The lid of a rover's body swings on three bought hinges near the front edge. The hinges' fixed leaves need a base, which is this part. Dimensions are from the frame's front edge and from its middle.

- Below it is a frame rail, 20 mm deep from the front edge, that takes M4 screws along its centre line, 10 mm back. The frame is 480 mm wide.
- The lid is 2 mm thick, lies 2 mm above the rail, and starts 27.5 mm back. A foam seal 1.5 mm thick, squeezed to 1 mm, goes between lid and base.
- The hinges sit in the middle and 185 mm to either side. Each fixed leaf has two countersunk M4 screws, 23 mm apart, and must lie level with the leaf on the lid. The pins are 27 mm back.
- Pulling on the open lid against its stop can load the hinges with 320 N in all.
- Dust, no rain. Five a year.

Both leaves of a hinge must lie at one height. The lid's top is 2 + 2 = 4 mm above the rail, so the base is a 4 mm strip. In one thickness of 5052 it needs no packing and no folds, only the laser and a powder coat.

It is 26.5 mm deep, which leaves the 1 mm seam to the lid, and its 4 mm edge gives the foam seal a full face. It runs the whole 480 mm of the frame, so it closes the top at the front as well as carrying the hinges.

Behind the rail the strip overhangs by 6.5 mm. If all 320 N press at the pins, 7 mm past the rail, three hinge widths of 40 mm share 2.2 N m: about 7 MPa.

Six 4.5 mm holes lie 10 mm from the front edge, in pairs 23 mm apart. The hinge screws pass through them into the rail, so leaf and strip are clamped together.

The part in build123d (millimetres):

```python
"""Hinge strip. x = 0 is the middle of the frame's 476 mm length, so its front edge lies at x = -238; y = 0 is the middle of its width, and z = 0 the rail's top."""

from build123d import *

SIDES = (-1, 1)
CLEAR = {2.2: 2.5, 2.5: 2.8, 3: 3.4, 4: 4.5, 5: 5.5}  # clearance holes
PROFILE = 20
HALF = PROFILE / 2
FRAME_L = 476
FRAME_W = 480
POST_X = FRAME_L / 2 - HALF
PANEL_R = 1.5
LID_T, LID_GAP, SEAM = 2, 2, 1
STRIP_T = LID_T + LID_GAP
HINGE_X = -211
HINGE_YS = (-185, 0, 185)
HINGE_PITCH = 23
HINGE_HOLES = [y + s * HINGE_PITCH / 2 for y in HINGE_YS for s in SIDES]


def plate(length, width, thickness, radius, centre=(0, 0), holes=(), windows=()):
    """A flat piece. holes: (diameter, places); windows: (place, length, width, radius)."""
    with BuildPart() as part:
        with BuildSketch():
            with Locations(centre):
                RectangleRounded(length, width, radius)
            for diameter, places in holes:
                with Locations(*places):
                    Circle(diameter / 2, mode=Mode.SUBTRACT)
            for place, *size in windows:
                with Locations(place):
                    RectangleRounded(*size, mode=Mode.SUBTRACT)
        extrude(amount=thickness)
    return part.part


width = FRAME_L / 2 + HINGE_X - SEAM / 2

result = plate(width, FRAME_W, STRIP_T, PANEL_R, ((width - FRAME_L) / 2, 0), [(CLEAR[4], [(-POST_X, y) for y in HINGE_HOLES])])
```
